A window cleaning robot holds itself on the glass with 2.8 kPa of suction, and this part makes it, drawing damp air through a 28 mm inlet on a 55 W motor that turns anticlockwise, seen from the motor's side, at 21,000 rpm; 50,000 are needed a year. Measured along the shaft from the plane of the wheel's back, positive toward the motor, the 4 mm shaft has a flat 1.5 mm from its centre, a shoulder at 1 mm, and an M3 thread with a washer and nut from -7 mm. The housing leaves 38.5 mm of radius and has its roof at 3 mm, from which the heads of two motor screws reach down to 0.6 mm, between 9.7 and 15.3 mm from the axis, and a separate shroud with a 32 mm eye closes the blades, with its inner face at -9 mm and grooves 0.5 mm deeper to weld them in.

Pressure comes from tip speed, so I use nearly all the radius: 74 mm across, with 1.5 mm left to the housing. The tips run at 81.4 m/s. With a pressure coefficient of 0.4, 1.2 x 81.4² x 0.4 gives about 3.2 kPa, a little more than is asked.

A ring at that speed sees about 1,530 x 81² = 10 MPa, which PBT-GF30 carries easily, and it takes up little water. Nine blades, 1.3 mm thick at their free edges, curve backward, which keeps the motor's load steady. They leave a passage 7.5 mm high.

The disc is 1.5 mm thick. The hub is 8 mm long with a flatted bore, and the nut clamps it against the shoulder. On the back a rim 3 mm wide and 1 mm high is there to be trimmed for balance, so no blade has to be touched. Three gates round the hub let the wheel shrink evenly.

The part in build123d (millimetres):

```python
"""Impeller. Its back is z = 0. The blades' tips run at 81 m/s, which gives about 3.2 kPa; the controller holds 2.8.
With its shroud welded on it is balanced to G6.3 by trimming the rim on its back; drawn untrimmed"""

import math
from build123d import *

DRAFT = 0.6  # degrees, where a call gives no other
IMPELLER_D, BLADES, SHROUD_Z, BACK_Z, DISC_T, WELD_DEPTH, TRIM_RIM = 74, 9, 21.5, 32, 1.5, 0.5, (3, 1)
HUB_D, HUB_L, FAN_SHAFT_D, FAN_SHAFT_FLAT = 8.5, 8, 4, 1.5


def slope(degrees):
    return math.tan(math.radians(degrees))


def polar(r, degrees):
    return r * math.cos(math.radians(degrees)), r * math.sin(math.radians(degrees))


def pegs(spots, d, root, tip, draft=DRAFT):
    """Round bosses, or the core pins of holes: d across at the tip, wider toward the root."""
    way = 1 if tip > root else -1
    wide = d / 2 + abs(tip - root) * slope(draft)
    places = [Plane((x, y, root), z_dir=(0, 0, way)) for x, y in spots]
    return [Solid.make_cone(wide, d / 2, abs(tip - root), p) if draft else Solid.make_cylinder(d / 2, abs(tip - root), p) for p in places]


def drafted(outline, rows):
    """A body through outline(inset) at each (z, inset) of rows."""
    return Solid.make_loft([outline(inset).face().outer_wire().moved(Pos(0, 0, z)) for z, inset in rows], ruled=True)


def turned(shape, angles=(0, 180)):
    return [shape.rotate(Axis.Z, a) for a in angles]


def flatted_bore(d, flat):
    with BuildSketch() as bore:
        Circle(d / 2)
        with Locations((flat, 0)):
            Rectangle(d, d, align=(Align.MIN, Align.CENTER), mode=Mode.SUBTRACT)
    return bore.sketch


def revolved(points):
    """A solid of revolution about z from its (r, z) corners."""
    return Solid.revolve(Face(Wire.make_polygon([(r, 0, z) for r, z in points])), 360, Axis.Z)


def blade_outline(inset):
    """Curved backward, for a fan that turns anticlockwise."""
    with BuildSketch() as outline:
        SlotArc(Edge.make_three_point_arc(polar(18.3, 0), polar(27.5, -31), polar(IMPELLER_D / 2 - 1.4, -55)), 1.3 - 2 * inset)
    return outline.sketch


def blade_angles():
    return [k * 360 / BLADES for k in range(BLADES)]


r, (wide, high) = IMPELLER_D / 2, TRIM_RIM
with BuildPart() as impeller:
    add(revolved([(0, -DISC_T), (r, -DISC_T), (r, high), (r - wide + high, high), (r - wide, 0), (0, 0)]))
    add(pegs([(0, 0)], HUB_D, -DISC_T, high - HUB_L, 2) + pegs([(0, 0)], HUB_D, 0, high, 10))
    add(turned(drafted(blade_outline, [(SHROUD_Z + DISC_T - WELD_DEPTH - BACK_Z, 0), (-DISC_T, -0.09)]), blade_angles()))
    extrude(flatted_bore(FAN_SHAFT_D, FAN_SHAFT_FLAT).moved(Pos(0, 0, high)), amount=-HUB_L, mode=Mode.SUBTRACT)

result = impeller.part
```
